- The part of a fishing lure that flashes and throbs. Water at 0.3 to 1.2 m/s must drive it round the lure's wire.
- Datum: the centre of its hanging hole.
- Hangs on a brass bow up to 2.0 mm wide and 0.82 mm thick. The bow's end, 1.9 by 1.6 mm, must pass through the hole at assembly.
- The gap between bow and wire is 2.7 mm, and the blade's nose end has to work in it.
- Folds back over a body 7 mm across when the lure stops.
- Hook points lie 45 mm behind the hole and must stay uncovered.
- Carries drag only, about 0.5 N and more at speed; the fish's pull goes elsewhere.
- Fresh water, stored wet.
- 300,000 a year; no trimming after forming.

To be driven round, the blade needs area and a hollow face. I make it 43.7 mm long and 15 mm wide, widest about 25 mm from the nose, so most of the area sits well away from the hole. The tail ends 40.75 mm behind the hole, over 4 mm short of the hook points.

Half-hard copper strip, 0.5 mm thick, flashes warmly and takes a shallow dish without tearing. The dish has radii of 125 mm along and 16 mm across, about 2.2 mm deep. It has no undercut, so the blank is pierced, cut to final size and struck in one stroke. Polish and lacquer keep it bright.

The hole is 3.5 mm, against 2.5 mm corner to corner for the bow's end, so it threads on and rocks freely. The web ahead of it is 1.2 mm: short enough for the gap beside the wire, yet 2.4 thicknesses, so it pierces cleanly.

Some of the dish will spring back, and the die must be corrected for it.

The model, in CadQuery:

```python
"""Blade: x from nose to tail, hollow side up.

x = 0 is the nose tip and z = 0 the lowest point of the dish.
The datum, the centre of the hanging hole, is at x = HOLE_X, y = 0, z = about 1.7.
"""

import cadquery as cq

BLADE_L, HOLE_D, HOLE_X = 43.7, 3.5, 2.95
BLADE_EDGE = [(0.8, 2.1), (3.5, 3.9), (11, 6.2), (25, 7.5), (36, 6.6), (41.2, 4.7), (42.9, 2.7)]  # x, half width
BLADE_T, DISH_ALONG_R, DISH_ACROSS_R = 0.5, 125, 16  # strip, and the radii of the dish


def blade_outline():
    points = [(BLADE_L, 0), *BLADE_EDGE[::-1], (0, 0), *[(x, -y) for x, y in BLADE_EDGE]]
    return cq.Workplane("XY").spline(points, periodic=True, makeWire=True)


def dish(inset):
    """The solid whose underside is the blade's outer face, or lies inset from it."""
    ring = cq.Solid.makeTorus(DISH_ALONG_R - DISH_ACROSS_R, DISH_ACROSS_R - inset)
    return (
        cq.Workplane(obj=ring)
        .rotate((0, 0, 0), (1, 0, 0), 90)
        .translate((BLADE_L / 2, 0, DISH_ALONG_R))
    )


hole = cq.Workplane("XY").center(HOLE_X, 0).circle(HOLE_D / 2).extrude(DISH_ACROSS_R / 2)

blade = (
    blade_outline()
    .extrude(DISH_ACROSS_R / 2, both=True)
    .intersect(dish(0))
    .cut(dish(BLADE_T))
    .cut(hole)
)

result = blade
```
